- Closes the back of a lamp mirror on a microscope against dust, stray light and fingers.
- The housing has a flat slope at 45°, 30 mm wide and 31 mm long. Datum: the middle of the four screw threads.
- Threads: M2, 4.5 deep, 22.5 apart across the slope and 21 apart along it.
- The mirror lies in a round recess, 19 mm across, centred 3.5 mm from the datum along the slope. Its glass is 0.5 mm below the surface.
- No load but a fingertip.
- It comes off for changing the mirror, which is glued in from this side with its coated face inward, and nothing should catch a sleeve.
- 40 a year.

A flat plate is enough. At 29 × 28 mm it stays inside the slope's edges and still laps the recess by 1 mm at the nearest point.

The sheet is 1.5 mm thick. An M2 countersunk head is about 1.2 mm deep, so the heads lie flush and some metal is left under them. The corners have a 1 mm radius.

The mirror's glass is already below the surface, so the plate needs no dish or spacer.

5052 sheet is laser-cut, countersunk on a drill press, tumbled to break the edges and anodised. With no bend and no tool of its own, it suits 40 pieces a year.

The model, in build123d:

```python
"""Mirror cover."""

from types import SimpleNamespace as Sizes
from build123d import *

CLEARANCE = {2: 2.4, 2.5: 2.9, 3: 3.4, 4: 4.5, 5: 5.5, 6: 6.6, 8: 9}
SUNK_HEAD = 2.24  # ISO 10642, in thread diameters
FOCUS_COVER = Sizes(width=54, t=1.5, screws=38)
MIRROR = Sizes(width=30, front=-56, top=246, low=216, spigot=(18, 6), bore=12, cover=(29, 28), screws=(22.5, 21), glass=(18, 1.5))
Z = Vector(0, 0, 1)
CUT = Mode.SUBTRACT


def span(size, middle=0):
    return middle - size / 2, middle + size / 2


def grid(xs, ys, zs):
    return [(x, y, z) for x in xs for y in ys for z in zs]


def facing(at, way, across=None):
    """The place at a point whose z axis runs along the way."""
    return Plane(origin=at, z_dir=way, x_dir=across).location


def block(x, y, z, radius=0, along=Axis.Z, mode=Mode.ADD):
    """A box over three spans; with a radius, its edges along one axis are round."""
    with BuildPart() as box:
        with Locations((min(x), min(y), min(z))):
            Box(*(abs(b - a) for a, b in (x, y, z)), align=Align.MIN)
        if radius:
            fillet(box.edges().filter_by(along), radius)
    add(box.part, mode=mode)


def outline(points, plane=Plane.XY, radii=None):
    """A closed sketch through corner points; radii rounds the corners that it lists by number."""
    with BuildSketch(plane) as sketch:
        with BuildLine():
            Polyline(*points, close=True)
        make_face()
        for k, radius in (radii or {}).items():
            fillet(sketch.vertices().sort_by_distance((*points[k], 0))[0], radius)
    return sketch.sketch


def turned(points, mode=Mode.ADD):
    """Revolves a profile of (radius, z) about the z axis."""
    revolve(outline(points, Plane.XZ), Axis.Z, mode=mode)


def shaped_hole(profile, spots, way):
    with BuildPart() as cutter:
        turned([(0, 0), *profile, (0, profile[-1][1])])
    with Locations(*[facing(spot, way) for spot in spots]):
        add(cutter.part, mode=CUT)


def countersunk(m, spots, way, depth):
    head, hole = SUNK_HEAD * m / 2, CLEARANCE[m] / 2
    shaped_hole([(head, 0), (hole, head - hole), (hole, depth)], spots, way)


with BuildPart() as cover:
    block(*map(span, MIRROR.cover), (0, FOCUS_COVER.t), 1)
    countersunk(2, grid(*map(span, MIRROR.screws), [FOCUS_COVER.t]), -Z, FOCUS_COVER.t)

result = cover.part
```
